The front end of a servo motor bolts to the machine and carries the main bearing. All distances are behind the flange face.

- Machine: flange 80 mm square, spigot 70 h7 standing 3 mm forward, four 7 mm holes at 45 degrees on a 90 mm circle, with M6 heads behind.
- Bearing: outer ring 47 x 14, from 0.5 to 14.5 mm, put in from the front.
- Its retaining plate, 65.4 across, lies on a face at 3.5 mm with three M3 screws on a 58.5 circle, one at the top.
- Frame: joint face at 14.5 mm, bore 72, sealed by an O-ring of 1 mm cord. Its sides are 50 wide and 80 across.
- Four M4 screws arrive from behind at (±35, ∓20) and ±(20, 35), and end at 6.8 mm. Seen from behind, x runs to the right and y up.
- Loads: 570 N radial at the bearing; thrust of 207 N forward, on the plate, and up to 147 N rearward; 7.16 N m.
- 20,000 a year.

At this volume a die casting in A380 gives pockets and bosses at once, and only fitting faces and screw holes are machined.

The spigot and the bearing seat both open to the front, so one clamping turns them true to each other. The seat grips the ring from 4 mm to a lip at 14.5 mm, which takes rearward thrust. The well round it is 66 mm across and leaves the spigot a 2 mm wall.

The flange is 8 mm thick. Behind it the body follows the frame's outline, so the M6 heads have room.

From the rear, pockets leave a 3 mm web and about 3 mm round the bearing seat. Ribs 5 mm wide stand where the M3 threads go, with thinner ones between. The M4 threads are 9 mm deep, so the screws grip over 7.7 mm.

The rear pilot is 3.5 mm long, with a groove whose floor lies 0.8 mm inside the frame's bore, which squeezes the cord by 20%.

CAD program (FreeCAD, mm):

```python
"""Front bracket."""

import FreeCAD as App
import Part
from FreeCAD import Vector
from math import cos, radians, sin, sqrt, tan

BODY, RIB, RECESS_R, EDGE_R = 80, 50, 6, 2.5  # across flats, width of each side, radii of the corner recesses
FRAME_AT = 14.5
CORNER = (35, 20)  # screws in the corners of the sides
SEAM, LEAD = 0.3, 0.5  # edge break at a seam, lead-in of a bore
STOCK = 0.5  # on the machined faces of castings
DRAFT = 1.5
CORE_DRAFT = 3
CAST_R = 0.6
PILOT, PILOT_PLAY = 3.5, 0.05  # the pilots of the body joints
GROOVE_FROM = 1
GROOVE_WIDTH = 1.4
GROOVE_DEPTH = 0.8
PITCH = {2: 0.4, 2.5: 0.45, 3: 0.5, 4: 0.7, 5: 0.8}
POINT = 140  # drill point
FLANGE, FLANGE_R, BOLT_CIRCLE, BOLT_HOLE = 8, 8, 90, 7
SPIGOT_D, SPIGOT, WELL_D, WELL = 70, 3, 66, 3.5
PLATE_CIRCLE, PLATE_ANGLES, PLATE_THREAD = 58.5, (90, 210, 330), 6.5
FRONT_BEARING, FRONT_BEARING_AT, FRONT_LIP_D = (20, 47, 14), 0.5, 41  # 6204
FRONT_POCKET, FRONT_WEB_AT, FRONT_RIBS = (53, 66.6), 6.5, (30, 150, 270)
POCKET_R = 2
TIE_THREAD, SIDE_CORE = 9, (36.8, 13)
STATOR_D = 72


def polar(radius, angle):
    return radius * cos(radians(angle)), radius * sin(radians(angle))


def pinwheel(x, y):
    return [(x, y), (-y, x), (-x, -y), (y, -x)]


def round_about(diameter, angles):
    return [polar(diameter / 2, a) for a in angles]


TIE_SPOTS = pinwheel(-CORNER[0], CORNER[1])  # the four M4 screws from behind
HOUSING_SPOTS = pinwheel(*CORNER)  # the four corners without a screw
BOLT_SPOTS = round_about(BOLT_CIRCLE, range(45, 360, 90))
PLATE_SPOTS = round_about(PLATE_CIRCLE, PLATE_ANGLES)


def rounded(corners, z):
    """A closed outline with rounded right-angled corners, from (x, y, radius)."""
    points = [Vector(x, y, z) for x, y, r in corners]
    arcs = []
    for i, corner in enumerate(points):
        r = corners[i][2]
        start = corner + (points[i - 1] - corner).normalize() * r
        end = corner + (points[(i + 1) % len(points)] - corner).normalize() * r
        centre = start + end - corner
        arcs.append((start, centre + (corner - centre).normalize() * r, end))
    edges = []
    for i, arc in enumerate(arcs):
        edges.append(Part.LineSegment(arcs[i - 1][2], arc[0]).toShape())
        edges.append(Part.Arc(*arc).toShape())
    return Part.Wire(edges)


def flange_outline(inset, z):
    half, r = BODY / 2 - inset, FLANGE_R - inset
    return rounded([(x, y, r) for x, y in pinwheel(half, half)], z)


def body_outline(inset, z):
    half, side = BODY / 2 - inset, RIB / 2 - inset
    edge, recess = EDGE_R - inset, RECESS_R + inset
    quarters = zip(pinwheel(half, -side), pinwheel(half, side), pinwheel(side, side))
    corners = []
    for first, second, hollow in quarters:
        corners += [(*first, edge), (*second, edge), (*hollow, recess)]
    return rounded(corners, z)


def pocket_outline(inset, z, first, second):
    """A pocket between two ribs, each given as (angle, width), counterclockwise."""
    r = POCKET_R - inset
    inner, outer = FRONT_POCKET[0] / 2, FRONT_POCKET[1] / 2

    def corner(rib, side, way):
        """The rounded corner at a rib: its ends on the rib and on the ring, with its middle between."""
        along = Vector(*polar(1, rib[0]), 0)
        across = Vector(*polar(1, rib[0] + side * 90), 0)
        ring = outer - POCKET_R if way > 0 else inner + POCKET_R
        off = rib[1] / 2 + POCKET_R
        centre = along * sqrt(ring ** 2 - off ** 2) + across * off
        radial = centre * (way / ring)
        centre = centre + Vector(0, 0, z)
        return centre - across * r, centre + (radial - across).normalize() * r, centre + radial * r

    a, b = corner(first, 1, 1), corner(second, -1, 1)
    c, d = corner(second, -1, -1), corner(first, 1, -1)
    middle = (first[0] + second[0]) / 2
    return Part.Wire([
        Part.Arc(a[0], a[1], a[2]).toShape(),
        Part.Arc(a[2], Vector(*polar(outer - inset, middle), z), b[2]).toShape(),
        Part.Arc(b[2], b[1], b[0]).toShape(),
        Part.LineSegment(b[0], c[0]).toShape(),
        Part.Arc(c[0], c[1], c[2]).toShape(),
        Part.Arc(c[2], Vector(*polar(inner + inset, middle), z), d[2]).toShape(),
        Part.Arc(d[2], d[1], d[0]).toShape(),
        Part.LineSegment(d[0], a[0]).toShape(),
    ])


def drafted(outline, start, end, angle, *ribs):
    """The outline extruded from the level start to the level end, narrowing by the angle."""
    inset = abs(end - start) * tan(radians(angle))
    return Part.makeLoft([outline(0, start, *ribs), outline(inset, end, *ribs)], True, True)


def core(diameter, at, start, end, angle):
    """A round core, down from the level start to the level end, narrowing by the angle."""
    depth = start - end
    r = diameter / 2
    return Part.makeCone(r, r - depth * tan(radians(angle)), depth, Vector(*at, start), Vector(0, 0, -1))


def turned(points):
    """A solid turned about the axis, from the (radius, z) points of half its section."""
    corners = [Vector(r, 0, z) for r, z in points]
    half = Part.Face(Part.makePolygon(corners + corners[:1]))
    return half.revolve(Vector(0, 0, 0), Vector(0, 0, 1), 360)


def drilled(diameter, depth, sink):
    """A drilled hole with its point, down from z = 0; sink is the diameter of its countersink."""
    r, mouth = diameter / 2, sink / 2
    return turned([(0, 0), (mouth, 0), (r, r - mouth), (r, -depth), (0, -depth - r / tan(radians(POINT / 2)))])


def tapped(size, depth):
    """A blind metric thread, down from z = 0, with its core hole two pitches deeper."""
    r, end = (size - PITCH[size]) / 2, depth + 2 * PITCH[size]
    return turned([(0, 0), (size / 2, 0), (size / 2, -depth), (r, -depth), (r, -end),
                   (0, -end - r / tan(radians(POINT / 2)))])


def inside(contour):
    """All that lies inside a turned contour."""
    return turned([(0, contour[0][1]), *contour, (0, contour[-1][1])])


FRONT_SEAT_END = FRONT_BEARING_AT + FRONT_BEARING[2]
FRONT_END = FRAME_AT + PILOT
SPIGOT_CONTOUR = [(SPIGOT_D / 2 - SEAM, -SPIGOT), (SPIGOT_D / 2, SEAM - SPIGOT), (SPIGOT_D / 2, 0)]
WELL_CONTOUR = [(WELL_D / 2 + SEAM, -SPIGOT), (WELL_D / 2, SEAM - SPIGOT), (WELL_D / 2, WELL), (FRONT_BEARING[1] / 2 + LEAD, WELL),
                (FRONT_BEARING[1] / 2, WELL + LEAD), (FRONT_BEARING[1] / 2, FRONT_SEAT_END), (FRONT_LIP_D / 2, FRONT_SEAT_END), (FRONT_LIP_D / 2, FRONT_END)]
PILOT_R, GROOVE_R = (STATOR_D - PILOT_PLAY) / 2, STATOR_D / 2 - GROOVE_DEPTH
GROOVE_NEAR = FRAME_AT + GROOVE_FROM
GROOVE_FAR = GROOVE_NEAR + GROOVE_WIDTH
FRONT_PILOT_CONTOUR = [(PILOT_R - SEAM, FRONT_END), (PILOT_R, FRONT_END - SEAM),
                       (PILOT_R, GROOVE_FAR), (GROOVE_R, GROOVE_FAR), (GROOVE_R, GROOVE_NEAR), (PILOT_R, GROOVE_NEAR),
                       (PILOT_R, FRAME_AT)]

# flange and body, with the spigot and the pilot on their machined faces
bracket = drafted(flange_outline, FLANGE, 0, DRAFT).multiFuse([
    drafted(body_outline, FLANGE, FRAME_AT, DRAFT),
    inside(SPIGOT_CONTOUR),
    inside(FRONT_PILOT_CONTOUR),
]).removeSplitter()

cores = []
ribs = sorted([(angle, 5) for angle in PLATE_ANGLES] + [(angle, 2.5) for angle in FRONT_RIBS])
ribs.append((ribs[0][0] + 360, ribs[0][1]))
for first, second in zip(ribs, ribs[1:]):  # between the screw bosses and ribs
    cores.append(drafted(pocket_outline, FRONT_END + STOCK, FRONT_WEB_AT, CORE_DRAFT, first, second))
for spot in HOUSING_SPOTS:  # cores in the four corners without a screw
    cores.append(core(5.5, spot, FRAME_AT + STOCK, WELL, CORE_DRAFT))
for spot in pinwheel(*SIDE_CORE) + pinwheel(-SIDE_CORE[0], SIDE_CORE[1]):  # cores beside the corners
    cores.append(core(3.2, spot, FRAME_AT + STOCK, FRAME_AT - TIE_THREAD, 2))
for tool in cores:
    bracket = bracket.cut(tool)

# round the floors of the pockets and cores
floors = (FRONT_WEB_AT, WELL, FRAME_AT - TIE_THREAD)
floor_edges = [e for e in bracket.Edges if min(abs(e.CenterOfMass.z - z) for z in floors) < 0.01]
bracket = bracket.makeFillet(CAST_R, floor_edges)

bracket = bracket.cut(inside(WELL_CONTOUR))
for x, y in BOLT_SPOTS:
    hole = drilled(BOLT_HOLE, FLANGE, BOLT_HOLE + 2 * SEAM).rotated(Vector(0, 0, 0), Vector(1, 0, 0), 180)
    bracket = bracket.cut(hole.translated(Vector(x, y, 0)))
for x, y in PLATE_SPOTS:
    hole = tapped(3, PLATE_THREAD).rotated(Vector(0, 0, 0), Vector(1, 0, 0), 180)
    bracket = bracket.cut(hole.translated(Vector(x, y, WELL)))
for x, y in TIE_SPOTS:
    bracket = bracket.cut(tapped(4, TIE_THREAD).translated(Vector(x, y, FRAME_AT)))

result = bracket.removeSplitter()
Part.show(result)
```
